Behind a motor, a glass code disc with 1,000 lines turns with the shaft inside a forked optical reader. This piece carries the disc. Distances run rearward from the shoulder on the shaft that it seats against.

- Shaft stub: 7.98 mm across and 10 mm long, with a flat 0.5 mm deep on its last 7 mm.
- Disc: 36 mm across, 15 mm bore, 0.5 mm thick, bonded on. This piece and its fits may add no more than one count, 0.09°, of error.
- The reader's slot lies from 2.4 to 4.1 mm, and the disc should run in its middle.
- The reader's body comes within 13.5 mm of the axis, and a cover closes the space at 11.5 mm.
- The stub reaches about 105 °C. The glass must not crack.
- It must come off with a hand tool.
- 12,000 a year.

Heat picks the material. Bonded glass has to follow the hub's growth, and over 85 K ferritic stainless 430 strains it by (10.4 − 9) x 10⁻⁶ x 85, about 8 MPa. Brass would give about 65 MPa and could crack it.

- The disc rests on a flange 18 mm across and 3 mm thick. It then lies from 3.0 to 3.5 mm, with 0.6 mm free on each side in the reader's slot.
- A seat of 14.98 mm centres the disc by its bore, and an 8 mm bore fits the stub. Each has 0.02 mm of play. If both add up, the disc runs 0.02 mm off centre, about 0.07° at its lines.
- Bore, seat and flange face are turned in one chucking, so they share an axis.
- The hub is 9.5 mm long, which leaves 2 mm to the cover.
- One M3 cross hole, 6.5 mm from the shoulder, puts a set screw on the flat. The wall gives it about 3.5 mm of thread.

CAD program (build123d, mm):

```python
"""Disc hub."""

from build123d import *

LEAD_IN = 0.5
SCREW_D = 3
STUB_D = 8
HUB_FLANGE_D = 18
HUB_FLANGE_T = 3
HUB_D = 15
DISC_PLAY = 0.02  # the hub centres the disc by its bore
HUB_L = 9.5
SET_SCREW_Z = 6.5


def section(corners, plane=Plane.XY):
    """A face through corners (x, y) or (x, y, radius)."""
    with BuildSketch() as face:
        Polygon(*[corner[:2] for corner in corners], align=None)
        for x, y, radius in [corner for corner in corners if len(corner) > 2]:
            fillet(face.vertices().sort_by_distance((x, y, 0))[0], radius)
    return plane * face.sketch


def half_section(corners):
    """Half of a round piece's section, from corners (radius, z)."""
    return section(corners, Plane.XZ)


def hub_corners():
    bore, seat, edge = STUB_D / 2, (HUB_D - DISC_PLAY) / 2, LEAD_IN / 2
    return [(bore + edge, 0), (HUB_FLANGE_D / 2 - edge, 0), (HUB_FLANGE_D / 2, edge), (HUB_FLANGE_D / 2, HUB_FLANGE_T), (seat, HUB_FLANGE_T),
            (seat, HUB_L - LEAD_IN), (seat - LEAD_IN, HUB_L), (bore + edge, HUB_L), (bore, HUB_L - edge), (bore, edge)]


with BuildPart() as hub:
    revolve(half_section(hub_corners()), Axis.Z)
    with Locations(Plane((-HUB_D / 2, 0, SET_SCREW_Z), z_dir=(-1, 0, 0))):
        Hole(SCREW_D / 2, HUB_D / 2)

result = hub.part
```
